Between a worm wheel and the output gear of a small gearbox runs an intermediate shaft, which this part forms. Positions are in mm from the worm wheel's middle, rearward positive.

- Worm wheel: hub from -10 to 10, Ø25, bore 14, keyway 5 mm.
- A 1 mm ring in front of the hub, then a bearing 10 x 22 x 6 from -17 to -11.
- Rear bearing 12 x 32 x 10 from 25 to 35.
- Output gear: 64 teeth, module 1, profile shift -0.4, face from 11 to 23, centres 40 mm away. Ratio 4:1.
- The shaft enters the wheel from the rear.
- Peak torque 8.3 N m at up to 150 rpm; tooth force 1,000 N. At rest the shaft holds 30 N m. Grease lubrication.
- Quantity: 400 a year.

A ratio of 4:1 means 16 teeth, with a root of only Ø14.3. A loose pinion on a Ø10 shaft would have less than 1 mm left over its keyway, so teeth and shaft are one piece.

The tooth flanks need a hard skin over a tough core: 16MnCr5, turned, hobbed and case-hardened, with the seats ground between centres.

A shift of +0.4 avoids undercut and matches the gear's -0.4. The teeth run from 10 to 25 mm and overlap the gear at both ends. The wheel's Ø14 seat lies just under the tooth root, so the hob can run out over it, and the front ends of the teeth form the wheel's stop.

An 18 mm key takes the wheel's torque: 8.3 N m / 7 mm over 13 x 2 mm is 46 MPa on the bronze, and 165 MPa at rest. That is above the 140 MPa or so at which cast CuSn12 begins to yield, but the sides of a hub's keyway are backed by the metal round them and bear about 1.5 times as much, 210 MPa, under a steady load.

The part in build123d (millimetres):

```python
"""Pinion shaft."""

import math
from build123d import *

LEAD_IN = 0.5
DRILL_POINT = 118
RELIEF_W, RELIEF_DEPTH = 1.1, 0.2  # undercut at the shoulders of seats
CENTRE_D = 3  # centre holes in the shafts' ends, 60 degrees
CONE_RISE, CONE_ANGLE = 1, 20  # DIN 3760 lead-in before a seal's track
B6900 = (10, 22, 6)
B6201 = (12, 32, 10)
WHEEL_RING = (10.05, 16, 1)
KEY_DEPTHS = {2: (1.2, 1), 5: (3, 2.3)}  # DIN 6885: in the shaft, in the hub
KEY_FIT = 0.03
PRESSURE_ANGLE, BACKLASH = 20, 0.08
WHEEL_BORE = 14
WHEEL_HUB_L = 20
SPUR_MODULE = 1
PINION_TEETH = 16
SHIFT = 0.4
PINION_TIP_D = SPUR_MODULE * (PINION_TEETH + 2 + 2 * SHIFT)
SLIDE_FIT = 0.01
BEARING_FIT = 0.01
PINION_Y = (WHEEL_HUB_L / 2, 25)
INT_BOSS_Y = -WHEEL_HUB_L / 2 - WHEEL_RING[2]
INT_FRONT_BEARING_Y, INT_REAR_BEARING_Y = INT_BOSS_Y - B6900[2], PINION_Y[1]
PINION_STEPS = [(B6900[0] + BEARING_FIT, -WHEEL_HUB_L / 2), (WHEEL_BORE - SLIDE_FIT, PINION_Y[0]), (PINION_TIP_D, PINION_Y[1]), (B6201[0] + BEARING_FIT, INT_REAR_BEARING_Y + B6201[2])]
PINION_RELIEFS = [(B6900[0], -WHEEL_HUB_L / 2 - RELIEF_W), (WHEEL_BORE, PINION_Y[0] - RELIEF_W), (B6201[0], INT_REAR_BEARING_Y)]
WHEEL_KEY = (5, 18, -0.2)


def polar(r, angle):
    return r * math.cos(math.radians(angle)), r * math.sin(math.radians(angle))


def outline(points, plane=Plane.XZ):
    """A closed polygon; on the XZ plane, the half section (radius, z) of a turned piece."""
    area = sum(a[0] * b[1] - b[0] * a[1] for a, b in zip(points, [*points[1:], points[0]]))
    with BuildSketch(plane) as sketch:
        Polygon(*(points if area > 0 else points[::-1]), align=None)
    return sketch.sketch


def steps(start, stations, edge=LEAD_IN, cones=()):
    """The contour (radius, z) of a stepped shaft, with a chamfer on every outer corner, or a long lead-in where its z is listed under cones."""
    def corner(d, other, z, way):
        if d - other < 0.1:
            return [(d / 2, z)]
        r = max(other / 2, d / 2 - CONE_RISE) if z in cones else d / 2 - min(edge, (d - other) / 5)
        return [(r, z), (d / 2, z + way * (d / 2 - r) / math.tan(math.radians(CONE_ANGLE if z in cones else 45)))][::way]

    points = []
    for k, (d, end) in enumerate(stations):
        before, after = (stations[i][0] if 0 <= i < len(stations) else 0 for i in (k - 1, k + 1))
        points += corner(d, before, start, 1) + corner(d, after, end, -1)
        start = end
    return list(dict.fromkeys(points))


def point_length(d, angle=DRILL_POINT):
    return d / 2 / math.tan(math.radians(angle / 2))


def centred(contour, top_d=CENTRE_D):
    """A shaft's half section, with a centre hole in both ends."""
    low, high = contour[0][1], contour[-1][1]
    return outline([(0, low + point_length(CENTRE_D, 60)), (CENTRE_D / 2, low), *contour, (top_d / 2, high), (0, high - point_length(top_d, 60))])


def band(d0, d1, z, width):
    """The section of a groove or ring between two diameters."""
    return outline([(d0 / 2, z), (d1 / 2, z), (d1 / 2, z + width), (d0 / 2, z + width)])


def keyway(key, d):
    """The pocket for a key (width, length, middle) on the +x side of a shaft along z."""
    width, length, middle = key
    with BuildPart() as pocket:
        with BuildSketch(Plane((d / 2 - KEY_DEPTHS[width][0], 0, middle), (0, 0, 1), (1, 0, 0))):
            SlotOverall(length, width - KEY_FIT)
        extrude(amount=width)
    return pocket.part


def teeth(count, module, shift):
    """An involute spur gear's section, with a tooth on +x."""
    pressure, pitch_r = math.radians(PRESSURE_ANGLE), count * module / 2
    base, tip, root = pitch_r * math.cos(pressure), pitch_r + module * (1 + shift), pitch_r - module * (1.25 - shift)
    involute = lambda a: math.tan(a) - a
    thick = module * (math.pi / 2 + 2 * shift * math.tan(pressure)) - BACKLASH
    half = lambda r: math.degrees(thick / 2 / pitch_r + involute(pressure) - involute(math.acos(min(base / r, 1))))
    radii = [root + (tip - root) * k / 4 for k in range(5)]
    with BuildSketch() as sketch:
        with BuildLine():
            for k in range(count):
                a, step = 360 * k / count, 360 / count
                rising, falling = ([polar(r, a + side * half(r)) for r in radii] for side in (-1, 1))
                Spline(*rising)
                RadiusArc(rising[-1], falling[-1], -tip)
                Spline(*falling[::-1])
                RadiusArc(falling[0], polar(root, a + step - half(root)), -root)
        make_face()
    return sketch.sketch


with BuildPart() as shaft:
    revolve(centred(steps(INT_FRONT_BEARING_Y, PINION_STEPS)), Axis.Z)
    with BuildSketch(Plane.XY.offset(PINION_Y[0])):
        Circle(PINION_TIP_D)
        add(teeth(PINION_TEETH, SPUR_MODULE, SHIFT), mode=Mode.SUBTRACT)
    extrude(amount=PINION_Y[1] - PINION_Y[0], mode=Mode.SUBTRACT)
    for d, z in PINION_RELIEFS:
        revolve(band(d - 2 * RELIEF_DEPTH, d + 1, z, RELIEF_W), Axis.Z, mode=Mode.SUBTRACT)
    add(keyway(WHEEL_KEY, WHEEL_BORE), mode=Mode.SUBTRACT)

result = shaft.part
```
